- Turns on a fixed axle and joins a drive gear to a heavy vehicle wheel.
- Datum: the carrier's face, z outward along the axle.
- Tapered roller bearings: 100 × 150 × 32 mm at z 60 to 92, and 80 × 125 × 29 mm at z 235 to 264. Their cups sit in the hub.
- Gear: face at z 39, centring bore 200 mm, eight M12 screws on a 226 mm circle.
- Wheel: face at z 120, centring bore 176 mm, eight M16 screws on 214 mm.
- A lip seal for a 250 mm shaft runs at z 48 to 63.
- A cap closes the outer end with four M6 screws on 152 mm; keep within z 275.
- Load: 161 kN at z 185 at worst, and 4,500 Nm at peak.
- 192 a year.

Both cups must be in line, and the seal must run true to them. So the hub is one piece, turned from hollow C45 bar, and both cup seats and the seal's land are ground in one holding.

The seal sets the 250 mm body, which also holds both screw circles. From z 120 it steps down to a 176 mm nose that centres the wheel; at the inner end a 6 mm high spigot centres the gear. It ends at z 268.

Plain C45 has about 200 HB, which is under 20 HRC, and a lip seal needs about 45 HRC, or it wears a groove and lets the grease out. So before grinding, the land is induction-hardened to at least 50 HRC from z 44 to 67, 2 mm deep. The M12 holes are drilled after hardening, because they run 6 mm under the land and would make it heat unevenly. The seal also goes on over the edge at z 120, where a 1 mm chamfer could cut its lip; so that edge has a 20° lead-in from 250 down to 239 mm, 15 mm long. At the face this leaves 4.5 mm of steel outside the M16 threads; an M16 nut has 4 mm at its flats.

Cup seats are 0.05 mm under size for a press fit. The bore narrows to 136 and 114 mm between them, which gives the cups shoulders of 7 and 5.5 mm.

Torque passes by friction. At 4,500 Nm each M12 screw answers for 4,500 / 0.113 / 8 = 5.0 kN, and each M16 for 5.3 kN. The blind holes from either side end about 15 mm short of each other. Blackening protects the rest.

The model, in CadQuery:

```python
"""Hub."""

import math
import cadquery as cq


def polar(radius, angle):
    return radius * math.cos(math.radians(angle)), radius * math.sin(math.radians(angle))


def circle_of(diameter, count, first=0):
    return [polar(diameter / 2, first + 360 * k / count) for k in range(count)]


def stepped(z, *runs, edge=1, bore=False):
    """(radius, z) along a shaft or a bore from z on. Each run is (diameter, z at its end); edges that stand out are chamfered."""
    points, into = [], 1 if bore else -1
    for k, (d, end) in enumerate(runs):
        steps = [(runs[n][0] - d) / 2 * into if 0 <= n < len(runs) else edge for n in (k - 1, k + 1)]
        first, last = (max(0, min(edge, step)) for step in steps)
        points += [(d / 2 + into * first, z), (d / 2, z + first), (d / 2, end - last), (d / 2 + into * last, end)]
        z = end
    return [p for k, p in enumerate(points) if k == 0 or math.dist(p, points[k - 1]) > 1e-6]


PITCH = {3: 0.5, 4: 0.7, 5: 0.8, 6: 1, 8: 1.25, 10: 1.5, 12: 1.75, 16: 2, 20: 2.5}
GEAR_TAP = (12, 21)
WHEEL_TAP = (16, 29)
CAP_TAP = (6, 15)
DRILL_POINT = 140
GEAR_TOP = 39
INNER_BEARING_OUTER, INNER_BEARING_Z, INNER_BEARING_WIDTH = 150, 60, 32
OUTER_BEARING_OUTER, OUTER_BEARING_Z, OUTER_BEARING_WIDTH = 125, 235, 29
NUT_Z = OUTER_BEARING_Z + OUTER_BEARING_WIDTH
HUB_D, HUB_PILOT, HUB_NOSE, HUB_SHOULDER, HUB_END = 250, 200, 176, 120, NUT_Z + 4
CUP_PRESS = 0.05
LIP_LEAD = (239, 15)  # the seal's lip rides up this 20 degree cone: small diameter, length
GEAR_SCREWS, WHEEL_BOLTS, CAP_SCREWS = circle_of(226, 8, 22.5), circle_of(214, 8), circle_of(152, 4, 45)
# The seal's land, z 44 to 67, is induction-hardened before the gear's screw holes are drilled, and then ground.
HUB_OUTSIDE = (stepped(GEAR_TOP - 6, (HUB_PILOT - 0.1, GEAR_TOP), (HUB_D, HUB_SHOULDER))[:-2]
               + [(HUB_D / 2, HUB_SHOULDER - LIP_LEAD[1]), (LIP_LEAD[0] / 2, HUB_SHOULDER), ((HUB_NOSE - 0.12) / 2, HUB_SHOULDER)]
               + stepped(HUB_SHOULDER, (HUB_NOSE - 0.12, HUB_END))[-2:])
HUB_INSIDE = stepped(GEAR_TOP - 6, (INNER_BEARING_OUTER - CUP_PRESS, INNER_BEARING_Z + INNER_BEARING_WIDTH), (136, HUB_SHOULDER),
                     (114, OUTER_BEARING_Z), (OUTER_BEARING_OUTER - CUP_PRESS, HUB_END), bore=True)


def revolved(points):
    """A solid turned about Z from its (radius, z) section."""
    return cq.Workplane("XZ").polyline(points).close().revolve(360, (0, 0, 0), (0, 1, 0))


def point_length(d):
    return d / 2 / math.tan(math.radians(DRILL_POINT / 2))


def tap_drill(d):
    return round(d - PITCH[d] + 0.01, 1)


def drilled_depth(depth, pitch):
    return math.ceil(depth + 3 * pitch)


def tapped_hole(d, depth):
    """A blind tapped hole from z = 0 down, with the drill's point."""
    drill, drilled = tap_drill(d), drilled_depth(depth, PITCH[d])
    tip = -drilled - point_length(drill)
    return revolved([(0, 0), (d / 2, 0), (d / 2, -depth), (drill / 2, -depth),
                     (drill / 2, -drilled), (0.001, tip), (0, tip)])


def tapped_holes(plane, points, tap):
    hole = tapped_hole(*tap).val()
    return cq.Workplane(plane).pushPoints(points).eachpoint(lambda loc: hole.moved(loc), True)


gear_face = cq.Plane(origin=(0, 0, GEAR_TOP), xDir=(1, 0, 0), normal=(0, 0, -1))
wheel_face = cq.Plane(origin=(0, 0, HUB_SHOULDER), xDir=(1, 0, 0), normal=(0, 0, 1))
cap_face = cq.Plane(origin=(0, 0, HUB_END), xDir=(1, 0, 0), normal=(0, 0, 1))

result = (
    revolved(HUB_OUTSIDE + HUB_INSIDE[::-1])
    .cut(tapped_holes(gear_face, GEAR_SCREWS, GEAR_TAP))
    .cut(tapped_holes(wheel_face, WHEEL_BOLTS, WHEEL_TAP))
    .cut(tapped_holes(cap_face, CAP_SCREWS, CAP_TAP))
)
```
